This is the earthed skin round the centre of a separable 25 kV cable joint. Datum: the joint's centre, X through two opposite ports, Y along the cables.

- The live core has a 50 mm cylinder on X to x = ±34, and 61 mm cylinders along +Y at x = -6.35 and along -Y at x = +6.35. It enters through an arm opening.
- Insulating rubber, at least 11 mm thick, is injected between core and skin afterwards and bonds to both.
- Plug flanges, 76.2 mm across and 16.5 mm thick, are gripped with their outer faces at x = ±111.2.
- Caps with a 78.5 mm bore grip the last 24 mm of each port.
- Arm skins, 88 mm outside and 83.2 mm inside, lap over this part from y = ±61 to ±73 with an 85.6 mm bore.
- Neutral strands of up to 2.1 mm tie on at two places and carry milliamperes.
- 3,000 a year.

The skin must conduct, stretch over a flange and bond to injected rubber, so it is conductive EPDM, injection moulded on four cores that leave through the open ends.

The wall is 2.4 mm, and thicker near the crotches. Arms 83.2 mm inside leave 11.1 mm of insulation over the 61 mm cylinders; ports 74.6 mm inside leave 12.3 mm over the 50 mm one. Each port ends in a 75.2 mm pocket, 1 mm under the flange, inside an 81 mm cuff that stretches the cap. The stubs thin to 1.2 mm where the arm skins lap over them.

Inside, the crotches are rounded to R6, so no sharp earthed edge points at the live core. Rubber enters by an 8 mm hole underneath, and air leaves by a 1.5 mm vent near each port's end.

Two tabs, 5 mm thick with 2.5 mm holes, sit in opposite corners on the parting plane. Their holes run along the mould's opening direction and need no slide.

The model, in FreeCAD:

```python
"""Jacket."""

import math

import FreeCAD as App
import Part
from FreeCAD import Vector

CONE_TIP_R, CONE_FOOT_R, CONE_L = 39.9 / 2, 52.1 / 2, 81
SPADE_T = 12.7
CONTACT_PROUD = 1
FLANGE_R, FLANGE_T = 76.2 / 2, 16.5
FLANGE_Z = CONTACT_PROUD + CONE_L
PLUG_TOP = FLANGE_Z + FLANGE_T
ARM_END, ARM_R, ARM_X = 552.5 / 2, 44, SPADE_T / 2
NECK_R, NECK_L, TAPER_L = 63.5 / 2, 38, 47
NECK_Y = ARM_END - NECK_L
TAPER_Y = NECK_Y - TAPER_L
PORT_END, PORT_R, CUFF_R, CUFF_L = SPADE_T + PLUG_TOP, 79.4 / 2, 40.5, 24.5
JOG_ANGLE, BLEND_R = 30, 4
JOINT_Y = 61
SEAM_W = 1.2
SEAM_DEPTH = 0.15
TAB_LEG, TAB_HOLE, TAB_HOLE_IN = 17, 2.5, 5
TAB_T = 5
JACKET_T = 2.4
LAP_R, LAP_END = ARM_R - JACKET_T / 2, JOINT_Y + 12
INSULATION_END = 254
ROOT_R = 33
ROOT_Y = 46
CROTCH_R = 6
FILL_D, FILL_EDGE_R, VENT_D, VENT_IN = 8, 1.5, 1.5, 2
SOCKET_GRIP, GRIP = 0.6, 0.5  # rubber stretch a side
SOCKET_FLOOR, SOCKET_MOUTH = SPADE_T + CONTACT_PROUD, SPADE_T + FLANGE_Z

ORIGIN = Vector(0, 0, 0)
X, Y, Z = Vector(1, 0, 0), Vector(0, 1, 0), Vector(0, 0, 1)


def outline(*corners):
    """A closed outline through corners (u, v) or (u, v, radius), the first one sharp."""
    points = [Vector(corner[0], corner[1], 0) for corner in corners]
    edges, end = [], points[0]
    for i in range(1, len(points)):
        point = points[i]
        if len(corners[i]) == 3:
            radius = corners[i][2]
            back = (points[i - 1] - point).normalize()
            ahead = (points[(i + 1) % len(points)] - point).normalize()
            half = back.getAngle(ahead) / 2
            setback = radius / math.tan(half)
            start = point + back * setback
            middle = point + (back + ahead).normalize() * (radius / math.sin(half) - radius)
            edges.append(Part.makeLine(end, start))
            end = point + ahead * setback
            edges.append(Part.Arc(start, middle, end).toShape())
        else:
            edges.append(Part.makeLine(end, point))
            end = point
    edges.append(Part.makeLine(end, points[0]))
    return Part.Face(Part.Wire(edges))


def on_arm(*corners):
    """A round body on the far cable arm, from corners (radius, y)."""
    profile = outline(*corners).rotated(ORIGIN, Y, 90)
    return profile.revolve(ORIGIN, Y, 360).translated(Vector(-ARM_X, 0, 0))


def on_ports(*corners):
    """A round body through both ports, from the right half's corners (x, radius)."""
    left = [(-x, *rest) for x, *rest in reversed(corners)]
    profile = outline(*left, *corners).rotated(ORIGIN, X, -90)
    return profile.revolve(ORIGIN, X, 360)


def both(half):
    """A feature of the far arm, and its twin on the near one."""
    return [half, half.rotated(ORIGIN, Z, 180)]


def offset_arms(*corners):
    """Both cable arms, joined by a slanted jog."""
    reach = 2 * LAP_END
    jog = Part.makeBox(2 * reach, reach, 2 * reach, Vector(-ARM_X - reach, 0, -reach))
    jog.rotate(Vector(-ARM_X, 0, 0), Z, JOG_ANGLE)
    far, near = both(on_arm(*corners).common(jog))
    flats = [face for face in far.Faces if isinstance(face.Surface, Part.Plane)]
    section = min(flats, key=lambda face: face.CenterOfMass.y)
    return far.fuse([near, section.extrude(Vector(2 * ARM_X, 0, 0))]).removeSplitter()


def middle_of(edge):
    """The point halfway along an edge."""
    return edge.valueAt((edge.FirstParameter + edge.LastParameter) / 2)


def crotches(body, port_r):
    """The edges where the arms meet ports of that radius."""
    return [edge for edge in body.Edges if isinstance(edge.Curve, Part.BSplineCurve)
            and abs(math.hypot(middle_of(edge).y, middle_of(edge).z) - port_r) < 0.01]


def seam(y):
    """The corners of a fine ring seam on an arm."""
    return [(ARM_R, y - SEAM_W / 2), (ARM_R - SEAM_DEPTH, y), (ARM_R, y + SEAM_W / 2)]


def jacket_form():
    """The outside of the housing's cross, with its blends, two earthing tabs and a half lap for each arm."""
    arms = offset_arms((0, -ARM_R), (ARM_R, -ARM_R), *seam(JOINT_Y)[:2], (LAP_R, JOINT_Y), (LAP_R, LAP_END), (0, LAP_END))
    cuff = PORT_END - CUFF_L
    ports = on_ports((cuff - 1, PORT_R), (cuff, CUFF_R), (PORT_END, CUFF_R, 1), (PORT_END, 0))
    x, y = ARM_R - ARM_X, PORT_R
    tab = outline((x - 2, y - 2), (x + TAB_LEG + 2, y - 2), (x - 2, y + TAB_LEG + 2)).extrude(Vector(0, 0, TAB_T))
    tab.translate(Vector(0, 0, -TAB_T / 2))
    tab = tab.cut(Part.makeCylinder(TAB_HOLE / 2, TAB_T + 2, Vector(x + TAB_HOLE_IN, y + TAB_HOLE_IN, -TAB_T / 2 - 1)))
    form = arms.fuse(ports).removeSplitter()
    form = form.makeFillet(BLEND_R, crotches(form, PORT_R))
    return form.fuse(both(tab)).removeSplitter()


def arm_room():
    # The room inside the far arm; it runs on past this part's end, into the arm skin
    r, neck = ARM_R - JACKET_T, NECK_R - JACKET_T
    return on_arm((0, 0), (ROOT_R, 0), (r, ROOT_Y), (r, TAPER_Y), (neck, NECK_Y, 20), (neck, INSULATION_END, 1), (0, INSULATION_END))


def port_room():
    # The room inside the jacket's ports
    return on_ports((SOCKET_MOUTH, PORT_R - JACKET_T), (SOCKET_MOUTH, 0))


def jacket_room():
    # The crotches and the fill port underneath are rounded, so no earthed edge points into the insulation
    fill = Part.makeCylinder(FILL_D / 2, ARM_R + 1, Vector(0, 0, -ARM_R - 1))
    room = port_room().fuse(fill).removeSplitter()
    room = room.makeFillet(FILL_EDGE_R, crotches(room, PORT_R - JACKET_T))
    room = room.fuse(both(arm_room())).removeSplitter()
    return room.makeFillet(CROTCH_R, [edge for edge in crotches(room, PORT_R - JACKET_T) if abs(middle_of(edge).y) > FILL_D])


def vents(past):
    # Pinholes underneath, at the four places that the insulation fills last
    pins = []
    for x, y, r in ((SOCKET_MOUTH - VENT_IN, 0, PORT_R), (-ARM_X, INSULATION_END - VENT_IN, NECK_R)):
        pins += both(Part.makeCylinder(VENT_D / 2, r + past, Vector(x, y, -r - past)))
    return Part.makeCompound(pins)


def sockets():
    # Both sockets: IEEE 386 figure 11 (elbow D)
    foot = CONE_FOOT_R - SOCKET_GRIP
    return on_ports((SOCKET_FLOOR, CONE_TIP_R - SOCKET_GRIP), (SOCKET_MOUTH, foot, 3), (SOCKET_MOUTH, FLANGE_R - GRIP),
                    (PORT_END, FLANGE_R - GRIP), (PORT_END, 0))


jacket = jacket_form()
for room in (jacket_room(), sockets(), vents(1)):
    jacket = jacket.cut(room)

result = jacket
Part.show(result)
```
